Under each track beam of a 780 kg field robot hang two rocking links, each on a bracket that holds its pivot and limits its swing to 7° each way. From the pivot as datum, the beam's flat steel underside is 65 mm up and 80 mm wide; the link is 156 mm wide over its bushes, and its flat top edge lies 48 mm up. The pivot is a 20 mm pin with an M12 thread in its inner end, slid in from the outer side. A link normally carries 1.9 kN, and 3.8 kN when the robot stands on two diagonal links. In a turn on the spot, the ground also pushes it sideways with 1.15 kN, 125 mm below the pivot. Mud and water reach everything here. The workshop needs 160 brackets a year.

A channel does the whole job: its web goes against the beam and its two ears hold the pin. I bend it from 8 mm S235, which welds to the beam without trouble.

The ears stand 157 mm apart inside, leaving the link 1 mm of side play. One ear has a 20 mm hole for the pin to slide through. The other has only 12.5 mm, so the pin's end butts against it and an M12 screw draws it tight. Both holes are finished in line after welding.

The web overhangs the beam by 42.5 mm to the middle of each ear. A turn is the worst case: 1.9 / 2 + 1.15 x 125 / 165 = 1.82 kN on one ear, and the sideways push 61 mm below the web's middle, give 148 Nm on a section 140 x 8 mm, or 99 MPa.

The length of 140 mm also makes the stop. The web's underside is 57 mm above the pivot, and its ends, 70 mm out, meet the link's top at 7°.  Below, the ears taper to 44 mm.

The part in build123d (millimetres):

```python
"""Rocker bracket."""

import math
from functools import cache
from build123d import *

X = Vector(1, 0, 0)
Z = Vector(0, 0, 1)
AXLE_D = 20
ROCKER_Z = 125
PIVOT_HALF = 78.5
BRACKET_T = 8
BRACKET_HALF = 70
PIN_SCREW_HOLE = 12.5
BOX_H = 60
BEAM_Z = 220
BEAM_FOOT = BEAM_Z - BOX_H / 2
UP = (Align.CENTER, Align.CENTER, Align.MIN)


def on(point, way=Z, x=None):
    """A place whose z points along way."""
    return Plane(origin=point, z_dir=way, x_dir=x).location


def drill(d, depth, points, way=-Z):
    """Holes that start at points and run along way."""
    with Locations(*[on(p, way) for p in points]):
        Cylinder(d / 2, depth, align=UP, mode=Mode.SUBTRACT)


def folded(facets, t, way, radius=None, gap=0):
    """Bent sheet. Convex facets give one of its faces, and the metal lies toward way from the first. Each further facet folds
    from the first one that its first edge lies on, with an inside radius (or one for each fold); other edges stand back by gap."""
    facets = [[Vector(p) for p in facet] for facet in facets]
    radii = radius if isinstance(radius, list) else [radius or t] * len(facets)
    middle = lambda f: sum(f, Vector()) / len(f)
    edges = lambda f: list(zip(f, f[1:] + f[:1]))

    def inward(facet, a, b):
        run, reach = (b - a).normalized(), middle(facet) - a
        return (reach - run * reach.dot(run)).normalized()

    def cut_back(points, a, into, depth):
        kept = []
        for p, q in edges(points):
            u, v = (p - a).dot(into) - depth, (q - a).dot(into) - depth
            kept += [p] * (u > -1e-7) + ([p + (q - p) * (u / (u - v))] if u * v < 0 and min(abs(u), abs(v)) > 1e-7 else [])
        return kept

    first = (facets[0][1] - facets[0][0]).cross(facets[0][2] - facets[0][1]).normalized()
    normals, flats, folds = [first if first.dot(way) > 0 else -first], list(facets), []
    for k, facet in enumerate(facets[1:], 1):
        a, b = facet[:2]
        run = (b - a).normalized()
        parent = next(j for j in range(k) if sum((p - a).cross(run).length < 1e-5 for p in facets[j]) > 1)
        back, ahead = inward(facets[parent], a, b), inward(facet, a, b)
        angle, axis = 180 - back.get_angle(ahead), ahead.cross(back).normalized()
        inside = normals[parent].dot(ahead) > 0
        reach = radii[k - 1] + t * inside
        setback = reach * math.tan(math.radians(angle / 2))
        normals.append(normals[parent].rotate(Axis((0, 0, 0), axis), angle))
        flats[parent], flats[k] = cut_back(flats[parent], a, back, setback), cut_back(flats[k], a, ahead, setback)
        folds.append((parent, k, a, run, back, ahead, setback, angle, Axis(a + back * setback + normals[parent] * (reach if inside else -reach), axis)))
    if gap:
        for k, facet in enumerate(facets):
            for a, b in edges(facet):
                flats[k] = cut_back(flats[k], a, inward(facet, a, b), gap)
    solids = [Solid.extrude(Face(Wire.make_polygon(flat)), normal * t) for flat, normal in zip(flats, normals)]
    for parent, k, a, run, back, ahead, setback, angle, axis in folds:
        spans = [[(p - a).dot(run) for p in flats[j] if abs((p - a).dot(into) - setback) < 1e-5] for j, into in ((parent, back), (k, ahead))]
        p, q = (a + back * setback + run * s for s in (max(map(min, spans)), min(map(max, spans))))
        solids.append(Solid.revolve(Face(Wire.make_polygon([p, q, q + normals[parent] * t, p + normals[parent] * t])), angle, axis))
    return solids[0].fuse(*solids[1:]).clean()


@cache
def make_rocker_bracket():
    """Its origin is the pivot. The ends of the web stop the link."""
    half, top = PIVOT_HALF + BRACKET_T, BEAM_FOOT - ROCKER_Z
    web = [(x, y, top) for x, y in ((-half, -BRACKET_HALF), (half, -BRACKET_HALF), (half, BRACKET_HALF), (-half, BRACKET_HALF))]
    ears = [[(x, -BRACKET_HALF, top), (x, BRACKET_HALF, top), (x, BRACKET_HALF, top - 35), (x, 22, -24), (x, -22, -24), (x, -BRACKET_HALF, top - 35)] for x in (-half, half)]
    with BuildPart() as bracket:
        add(folded([web, *ears], BRACKET_T, -Z, 10))
        drill(PIN_SCREW_HOLE, BRACKET_T, [(-half, 0, 0)], X)  # the pin is screwed against this ear
        drill(AXLE_D, BRACKET_T, [(half, 0, 0)], -X)  # and slides in through this one
    return bracket.part


result = make_rocker_bracket()
```
